- Joins a chemical pump's wet end to its motor, encloses the turning magnet cup between them and holds the motor's front bearing.
- Datum: axis and front face; distances run rearward.
- Wet end: register ring 112 mm across, 2.5 mm long; five M5 bolts on a 120 mm circle, first at the top, reaching 8.8 mm in. Together they carry 2.0 kN from the liquid.
- Cup: 89 mm across, from 3 to 79 mm; hub 28 mm to 101 mm, then 21 mm to 111 mm. A V-ring on it needs a flat face at 107 mm.
- Bearing 6202: 35 mm across, 11 mm wide, front face at 111 mm.
- Motor frame: end face at 85 mm, bore 123.2 mm. Four M5 tie bolts on a 110 mm circle, first 9° below horizontal on the right seen from the motor, tips at 92.2 mm.
- Leaked acid must show outside and stay out of the bearing.
- 6,000 a year; light.

A separate lantern and motor shield would add a joint between the bearing and the pump. One die casting in A380 does both jobs. Its spigot and bearing seat are turned in one chucking, and the spigot fits the frame with 0.06 mm of play.

The walls are about 3.5 mm. Five ribs, 8.6 mm wide, run nearly the full length and stiffen the wall, which carries the wet end's weight and any pull from its pipes. The liquid's 2.0 kN goes no further than the mouth, where the wet end presses back as hard as the bolts pull forward. The ribs' front ends hold M5 threads 10 mm deep and are bored to 112.4 mm to centre the wet end. Four bosses on the motor side take the tie bolts.

The back wall runs into a tunnel round the cup's hub. At its end is the flat face for the V-ring, and behind that the bearing seat. A notch 10 mm wide and 4 mm long at the lowest point of the mouth lets a leak run out where it is seen.

The model, in build123d:

```python
"""Bracket. Houses the coupling and is the motor's front shield; with stock, as cast."""

from build123d import *

M5 = 5
BRACKET_X = 96
BOLTS = 5
BOLT_R = 60
REGISTER_R = 56.2
REGISTER_L = 3
DRAIN = (10, 4)
NOSE_D = 21
LIP_T = 4
FRAME_X = 181
BRACKET_FRONT_R, BRACKET_REAR_R = 67, 64
FRAME_MOUTH_R = 61.6
SPIGOT_D, SPIGOT_L = 2 * FRAME_MOUTH_R - 0.06, 4
TIES = 4
TIE_R = 55
TIE_BOSS_L = 14
THREAD_L = 10
BEARING_OD = 35
BEARING_W = 11
FRONT_BEARING_X = 207
UP = (Align.CENTER, Align.CENTER, Align.MIN)
CUT = Mode.SUBTRACT
BOLT_PLACES = PolarLocations(BOLT_R, BOLTS, 90).locations
TIE_PLACES = PolarLocations(TIE_R, TIES, -9).locations


def outline(*corners):
    """A face through corners (x, y), or (x, y, fillet radius)."""
    with BuildSketch() as sketch:
        with BuildLine():
            Polyline([c[:2] for c in corners], close=True)
        make_face()
        for x, y, radius in (c for c in corners if len(c) == 3):
            fillet(sketch.vertices().sort_by_distance((x, y, 0))[0], radius)
    return sketch.sketch


def turned(*corners):
    """A body about z, from its half section (r, z)."""
    with BuildPart() as body:
        revolve(Plane.XZ * outline(*corners), Axis.Z)
    return body.part


def drain():
    """A notch at the lowest place of the bracket's mouth: a leak runs out and shows."""
    with BuildPart() as notch:
        with BuildSketch(Plane.XY.offset(DRAIN[1])), Locations((0, 2 - BRACKET_FRONT_R)):
            Rectangle(DRAIN[0], 8)
        extrude(amount=-DRAIN[1] - 1, taper=-5)
    return notch.part


stock = 0

end, seat, spigot, bore = FRAME_X - BRACKET_X, FRONT_BEARING_X - BRACKET_X, SPIGOT_D / 2 + stock, BEARING_OD / 2 - stock
with BuildPart() as bracket:
    add(turned((BRACKET_FRONT_R - 3.5, -stock), (BRACKET_FRONT_R, -stock), (BRACKET_REAR_R, end + stock), (spigot + stock / 3, end + stock),
               (spigot, end + SPIGOT_L - 0.5), (spigot - 0.5, end + SPIGOT_L), (58, end + SPIGOT_L), (57.6, end, 1), (23, end, 2), (22, seat + BEARING_W + 1),
               (bore + 0.5, seat + BEARING_W + 1), (bore, seat + BEARING_W + 0.5), (bore - stock / 2, seat + stock), (15 + stock / 2, seat + stock), (14.5, seat - 1),
               (NOSE_D / 2 + 0.8, seat - 1), (NOSE_D / 2 + 1, seat - LIP_T), (18.2, seat - LIP_T, 1), (19.2, end - 3.5, 2), (BRACKET_REAR_R - 3.4, end - 3.5)))
    add(drain(), mode=CUT)
    with BuildSketch(Plane.XY.offset(-stock)):  # ribs for the casing bolts
        with Locations(BOLT_PLACES):
            with Locations((3.5, 0)):
                SlotOverall(15.6, 8.6)
    ribs = extrude(amount=end - 2, taper=-0.5, mode=Mode.PRIVATE)
    add(ribs & turned((0, -stock), (BRACKET_FRONT_R - 1, -stock), (BRACKET_REAR_R - 1, end), (0, end)))
    with Locations([p * Pos(Z=end) for p in TIE_PLACES]):
        Cone(5, 4.5, TIE_BOSS_L, align=UP)
    if not stock:
        Cylinder(REGISTER_R, REGISTER_L, align=UP, mode=CUT)
        with Locations(BOLT_PLACES + [p * Pos(Z=end + TIE_BOSS_L - THREAD_L) for p in TIE_PLACES]):
            Cylinder(M5 / 2, THREAD_L, align=UP, mode=CUT)

result = bracket.part
```
